A motor's first gear, 20,000 a year, for a 24 V wheel drive greased for life.

- It turns with the rotor at 3,300 rpm and passes 0.21 N m at peak, both ways.
- Datum: the rotor shaft's front end, minus toward the gears.
- Rotor shaft: heat-treated steel, 5 mm across, with a 3.0 mm reamed hole 6 mm deep.
- It drives three acetal planets: 19 teeth, module 0.6, 20 degrees, profile shift -0.23, from -8.0 to -0.7, on a radius of 8.23 mm.
- The planets run in a fixed 46-tooth ring. The stage ratio is 6.75.
- A floating carrier turns at -8.1 and must not be touched.

The ratio fixes eight teeth: 46 / 5.75. With a profile shift of +0.45, which also limits undercut, the root circle is only 3.84 mm. A 3 mm bore would leave 0.4 mm of wall, so the gear has a solid shank that enters the shaft instead.

The shank is 3.022 mm across and 5.5 mm long, a 0.022 mm press fit with retaining compound. At 0.21 N m its shear stress is about 40 MPa. A 0.3 mm chamfer leads it in, and the gear's shoulder stops on the shaft's end.

The teeth are 7.4 mm long and 6.3 mm over the tips. They stop 0.7 mm short of the carrier, which floats, and still cover 6.7 mm of the planets. Each mesh carries about 29 N at peak.

It is turned and hobbed from 16MnCr5, case-hardened and ground, since these few teeth see the most contacts in the drive.

The part in build123d (millimetres):

```python
"""Pinion."""

import math
from typing import NamedTuple
from build123d import *

EDGE = 0.2  # broken edges
LEAD_IN = 0.3  # chamfers that guide one piece into another
FLANGE_L = 30.5
SPIGOT_H = 1.5
RING_L = 13.5
MODULE = 0.6
PRESSURE_ANGLE = 20
RING_TEETH = 46
ROOT_ROUNDING = 0.3
STEEL_BACKLASH = 0.02
END_PLAY = 0.1
PIN_HOLE_UNDER = {"m6": 0.01, "h6": 0.03}
PINION_SHANK_D, PINION_SHANK_L, PINION_GRIP, PINION_GAP = 3, 5.5, 0.022, 0.7  # the gap keeps it off the floating carrier
RING_AT = FLANGE_L + SPIGOT_H


class Stage(NamedTuple):
    sun: int
    sun_shift: float
    sun_d: float
    stub_d: float  # the sun's teeth are turned down to this where they enter the carrier behind
    planet: int
    planet_shift: float
    pin_r: float
    pin_d: float  # as thin as the load allows: the planets' friction grows with it
    pin_l: float
    face: float  # how far the pins stand out of their carrier
    carrier_t: float
    at: float  # station of the carrier's rear face; wherever they float, the planets stay within their own ring
    pin_fit: str = "m6"

    @property
    def ratio(self):
        return 1 + RING_TEETH / self.sun

    @property
    def pin_hole_d(self):
        return self.pin_d - PIN_HOLE_UNDER[self.pin_fit]

    @property
    def planet_d(self):
        return MODULE * (self.planet + 2 + 2 * self.planet_shift)

    @property
    def planet_w(self):
        return self.face - 2 * END_PLAY

    @property
    def sun_turn(self):
        """A planet with an even number of teeth has one in the ring and one in the sun."""
        return 0 if self.planet % 2 else 180 / self.sun


STAGE_3 = Stage(14, 0, 9.6, 8.9, 16, 0, 9, 4, 16, 9, 7, 32.5, "h6")
STAGE_2 = Stage(11, 0.38, 8.2, 7.5, 17, 0.08, 8.65, 3.5, 16, 10.5, 5.5, 47.5)
STAGE_1 = Stage(8, 0.45, 6.3, 0, 19, -0.23, 8.23, 2.5, 12, 7.5, 6, 64.5)
STAGES = (STAGE_1, STAGE_2, STAGE_3)
MOTOR_FLANGE_AT = RING_AT + len(STAGES) * RING_L
ROTOR_TIP_AT = MOTOR_FLANGE_AT + END_PLAY


def contour(way, *rows):
    """Points (diameter, z) along turned steps (d, from, to, first chamfer, last chamfer); way is -1 outside and 1 in a bore."""
    points = []
    for d, z0, z1, first, last in ((*row, 0, 0)[:5] for row in rows):
        points += [(d + 2 * way * first, z0), (d, z0 + first)] if first else [(d, z0)]
        points += [(d, z1 - last), (d + 2 * way * last, z1)] if last else [(d, z1)]
    return points


def outside(*rows):
    return contour(-1, *rows)


def section(skin, hollow=None):
    """Half of a turned piece, between its outer contour and its bore."""
    hollow = hollow or [(0, skin[0][1]), (0, skin[-1][1])]
    with BuildSketch(Plane.XZ) as half:
        with BuildLine():
            Polyline([(d / 2, z) for d, z in skin + hollow[::-1]], close=True)
        make_face()
    return half.sketch


def polar(r, degrees):
    return r * math.cos(math.radians(degrees)), r * math.sin(math.radians(degrees))


def flank(teeth, shift, root_d, tip_d, backlash, module=MODULE):
    """Points (radius, degrees from the tooth's middle) up an involute flank."""
    alpha = math.radians(PRESSURE_ANGLE)
    base = module * teeth / 2 * math.cos(alpha)
    half = (math.pi / 2 + 2 * shift * math.tan(alpha) - backlash / module) / teeth + math.tan(alpha) - alpha
    low, high = (math.sqrt(max((d / 2 / base) ** 2 - 1, 0)) for d in (root_d, tip_d))
    rolls = [low + (high - low) * k / 4 for k in (0, 1.5, 2.5, 3.3, 4)]
    return [(base * math.hypot(1, t), math.degrees(half - t + math.atan(t))) for t in rolls]


def toothed(teeth, shift, tip_d, backlash, root_d=None, module=MODULE, z=0, turn=0, root_rounding=ROOT_ROUNDING):
    """A gear's outline, with one tooth at the angle turn. Below the base circle the flanks run straight to the rounded root."""
    root, rounding = (root_d or module * (teeth - 2.5 + 2 * shift)) / 2, root_rounding * module
    side, pitch = flank(teeth, shift, 2 * (root + rounding), tip_d, backlash, module), 360 / teeth
    foot, top, spread = side[0], side[-1], math.degrees(rounding / root)
    with BuildLine() as tooth:
        for way in (-1, 1):
            Spline([polar(r, way * a) for r, a in side])
            if foot[0] > root + rounding + 1e-6:
                Line(polar(root + rounding, way * foot[1]), polar(foot[0], way * foot[1]))
            ThreePointArc([polar(root + rounding * (1 - math.sin(t)), way * (foot[1] + spread * (1 - math.cos(t)))) for t in (0, math.pi / 4, math.pi / 2)])
        ThreePointArc([polar(top[0], a) for a in (-top[1], 0, top[1])])
        ThreePointArc([polar(root, a) for a in (foot[1] + spread, pitch / 2, pitch - foot[1] - spread)])
    with BuildSketch(Plane.XY.offset(z)) as gear:
        add(Face(Wire([edge.rotate(Axis.Z, turn + k * pitch) for k in range(teeth) for edge in tooth.edges()])))
    return gear.sketch


PINION_FACE = ROTOR_TIP_AT - STAGE_1.at - PINION_GAP
PINION_SKIN = outside((STAGE_1.sun_d, -PINION_FACE, 0, EDGE), (PINION_SHANK_D + PINION_GRIP, 0, PINION_SHANK_L, 0, LEAD_IN))
stage = STAGE_1
skin = PINION_SKIN

with BuildPart() as gear:
    extrude(toothed(stage.sun, stage.sun_shift, stage.sun_d + END_PLAY, STEEL_BACKLASH, z=skin[0][1]), skin[-1][1] - skin[0][1])
    revolve(section(skin), Axis.Z, mode=Mode.INTERSECT)

result = gear.part
```
